- Catches leaves and hair ahead of a pool pump; the owner lifts it out by hand to empty it.
- Hangs in an upright neck. Datum: the ledge in the neck, on its axis, mm.
- Neck: 71.4 bore below the ledge, 79.6 above it. A recess in the ledge, 4.4 wide and 3 deep, reaches out to radius 37.9 and sets the basket's angle.
- A clear dome closes the neck. Its spigot, 73 outside, comes down to 3 above the ledge. Its 4 mm O-ring lies round the spigot and needs a support at 5.4.
- Below, a boss starts 122 under the ledge, from 26 off the axis outward.
- Flow: up to 8.5 m³/h, arriving through a 44 mm bore.
- Chlorinated water, 35 °C.
- Yearly need: 30,000.

Slots in a straight-sided basket would need slides all round. I split the wall into three tiers of 40 mm, each 2.3 mm smaller in radius than the one above. The slots then open downward at each step and form where core and cavity meet, so a plain two-part mould makes the basket in PP.

Each tier has 24 slots, 2.2 to 3 mm wide. Together they open about 60 cm², four times the inlet's bore, so the basket can clog a good deal before it throttles the pump. At 8.5 m³/h the water passes them at about 0.4 m/s.

The total depth is 120 mm, 2 mm above the boss. The walls are 1.8 mm and the floor 3 mm.

The 78.8 mm flange rests on the ledge, and the dome's spigot holds it down. A raised ring on it carries the O-ring at 5.4 mm. A 4 mm key enters the recess.

The part in FreeCAD (millimetres):

```python
"""Basket."""

from math import radians, tan
import FreeCAD as App
import Part
from FreeCAD import Vector

DRAFT = 0.6
SLOPE = tan(radians(DRAFT))
WALL, THIN = 4, 3  # under water pressure, and elsewhere
INLET_R = 39.7
INLET_THREAD_R = 43.8
INLET_TOP = 97
BASKET_Y = 87
BASKET_R, BASKET_TIERS, BASKET_TIER_H, BASKET_WALL, BASKET_SLOTS = 33.4, 3, 40, 1.8, 24
DOME_SEAL_H = 4.6

ORIGIN, X, Z = Vector(0, 0, 0), Vector(1, 0, 0), Vector(0, 0, 1)


def basket_tiers():
    """Outside radius, top and bottom of each tier of the basket."""
    return [(BASKET_R - k * (BASKET_WALL + 0.5), -k * BASKET_TIER_H, -(k + 1) * BASKET_TIER_H) for k in range(BASKET_TIERS)]


def drafted_block(x0, x1, width, height):
    """A block on z = 0, centred in y, that narrows upwards by the draft."""
    d = height * SLOPE
    block = Part.makeWedge(
        x0, 0, -width / 2, -width / 2 + d, x0 + d,
        x1, height, width / 2, width / 2 - d, x1 - d,
    )
    return block.rotated(ORIGIN, X, 90)


# Lint basket; each tier steps in by its wall, so that the slots draw straight
outside, inside = [], []
for r, top, bottom in basket_tiers():
    tip = r - BASKET_TIER_H * SLOPE
    outside += [(r, top), (tip, bottom)]
    inside += [(r - BASKET_WALL, top + THIN), (tip - BASKET_WALL, bottom + THIN)]

rim_r = INLET_THREAD_R - WALL - 0.4
ring_top = INLET_TOP - DOME_SEAL_H - BASKET_Y
ring_draft = (ring_top - THIN) * SLOPE
ring = [  # carries the dome's O-ring
    (rim_r - 2.6, THIN),
    (rim_r - 2.6 + ring_draft, ring_top),
    (rim_r - ring_draft, ring_top),
    (rim_r, THIN),
]
floor = -BASKET_TIERS * BASKET_TIER_H
profile = (
    ring
    + [(rim_r - THIN * SLOPE, 0)]
    + outside
    + [(0, floor), (0, floor + THIN)]
    + inside[::-1]
)
outline = Part.makePolygon([Vector(r, 0, z) for r, z in profile + profile[:1]])
basket = Part.Face(outline).revolve(ORIGIN, Z, 360)

# Key under the rim
key_x0, key_x1 = BASKET_R - 1, INLET_R - 2
key = drafted_block(key_x0, key_x1, WALL, 2.8).rotated(ORIGIN, X, 180)
basket = basket.fuse(key)

# Slots, cut from outside as far as the room within
for r, top, bottom in basket_tiers():
    core_r = r - BASKET_WALL - 0.05
    core_top, core_bottom = top + THIN, bottom - 1
    core_h = core_top - core_bottom
    core = Part.makeCone(core_r - core_h * SLOPE, core_r, core_h, Vector(0, 0, core_bottom))
    core = core.rotated(ORIGIN, Z, 180)  # keeps the cone's seam out of the slot
    slot = drafted_block(r - 5, r + 1, THIN, top - 4 - bottom)
    slot = slot.translated(Vector(0, 0, bottom)).cut(core)
    slots = [slot.rotated(ORIGIN, Z, i * 360 / BASKET_SLOTS) for i in range(BASKET_SLOTS)]
    basket = basket.cut(slots)

result = basket
Part.show(result)
```
